- Parts four motor leads from the torch cable where both pass through a robot's rolling forearm joint. It turns with the forearm, ±190°.
- Datum: the joint's axis; z forward, 90° up.
- It sits in a liner of 44 mm bore from z = -104 to 4. The liner's front collar, Ø66, ends at z = 4. Two M3 threads lie beneath it at radius 29, at 210° and 330°.
- The torch cable, Ø24, runs through the middle and shifts as the wrist bends.
- Four leads, Ø5, pass side by side along the top. They are tied down at z = -110 and leave in a loose coil between z = -128 and -148.
- A plug ends at z = -177 behind it.
- Nothing may chafe. 100 a year.

The leads need a 5 mm channel inside a 44 mm bore, and the cable needs room in the middle. A tube of 33 mm outside and 29 inside gives both: 5.5 mm to the liner, and 2.5 mm round the torch cable.

Its wall is 2 mm, with ribs and ears that turning cannot make. Laser-sintered PA12 makes it in one piece without a tool, and tumbling smooths it for the leads.

Three ribs, 3 mm thick, centre it in the liner with 0.3 mm to spare. They stand at 30°, 150° and 270°, so the leads lie between the upper two. The two screw ears are at the bottom for the same reason.

The tube runs back to z = -151. This carries the tie and the whole coil on its outside, and still stays 26 mm clear of the plug. Both mouths of the bore widen by 1 mm in radius, so the torch cable meets no sharp edge.

The part in FreeCAD (millimetres):

```python
"""Lead guide."""

import math
import FreeCAD as App
import Part
from FreeCAD import Vector

X, Y, Z = Vector(1, 0, 0), Vector(0, 1, 0), Vector(0, 0, 1)
V = Vector
CLEAR = {3: 3.4, 4: 4.5, 5: 5.5, 6: 6.6, 8: 9, 10: 11, 12: 13.5, 16: 18}


def ring(count, pcd, at, start=0):
    turns = [math.radians(start + 360 * k / count) for k in range(count)]
    return [at + V(pcd / 2 * math.cos(t), pcd / 2 * math.sin(t), 0) for t in turns]


def band(a, r, b, s):
    """A face round two circles, with centres a and b and radii r and s."""
    way = math.atan2(b.y - a.y, b.x - a.x)
    lean = math.acos((r - s) / (b - a).Length)

    def spot(centre, radius, turn):
        return centre + V(math.cos(turn), math.sin(turn), 0) * radius

    a1, a2, a3 = [spot(a, r, t) for t in (way + lean, way + math.pi, way - lean)]
    b1, b2, b3 = [spot(b, s, t) for t in (way - lean, way, way + lean)]
    return Part.Face(Part.Wire([
        Part.Arc(a1, a2, a3).toShape(),
        Part.LineSegment(a3, b1).toShape(),
        Part.Arc(b1, b2, b3).toShape(),
        Part.LineSegment(b3, a1).toShape(),
    ]))


LINER_BORE = 44
LINER_LENGTH = 104
GUIDE_D, GUIDE_BORE, GUIDE_LENGTH, GUIDE_EAR = 33, 29, 151, 4
GUIDE_SCREWS = ring(3, 58, Z * 4, 90)[1:]

r, bore, front = GUIDE_D / 2, GUIDE_BORE / 2, 4 + GUIDE_EAR

# drawn as it lies in the liner
guide = Part.makeCylinder(r, GUIDE_LENGTH + front, Z * -GUIDE_LENGTH)

# three ribs centre it; the leads lie between the upper two
corners = [(r - 1, 6 - LINER_LENGTH), (LINER_BORE / 2 - 0.3, 12 - LINER_LENGTH), (LINER_BORE / 2 - 0.3, 0), (r - 1, 4)]
points = [V(u, -1.5, v) for u, v in corners]
rib = Part.Face(Part.makePolygon(points + points[:1])).extrude(Y * 3)
ribs = [rib.rotated(V(0, 0, 0), Z, angle) for angle in (30, 150, 270)]

ears = [band(Z * p.z, 12, p, 5).extrude(Z * GUIDE_EAR) for p in GUIDE_SCREWS]
guide = guide.multiFuse(ribs + ears).removeSplitter()

holes = [Part.makeCylinder(CLEAR[3] / 2, GUIDE_EAR, p) for p in GUIDE_SCREWS]
corners = [(0, -GUIDE_LENGTH), (bore + 1, -GUIDE_LENGTH), (bore, 4 - GUIDE_LENGTH), (bore, front - 4), (bore + 1, front), (0, front)]
points = [V(u, 0, v) for u, v in corners]
hollow = Part.Face(Part.makePolygon(points + points[:1])).revolve(V(0, 0, 0), Z, 360)
guide = guide.cut(holes + [hollow]).removeSplitter()

result = guide
Part.show(result)
```
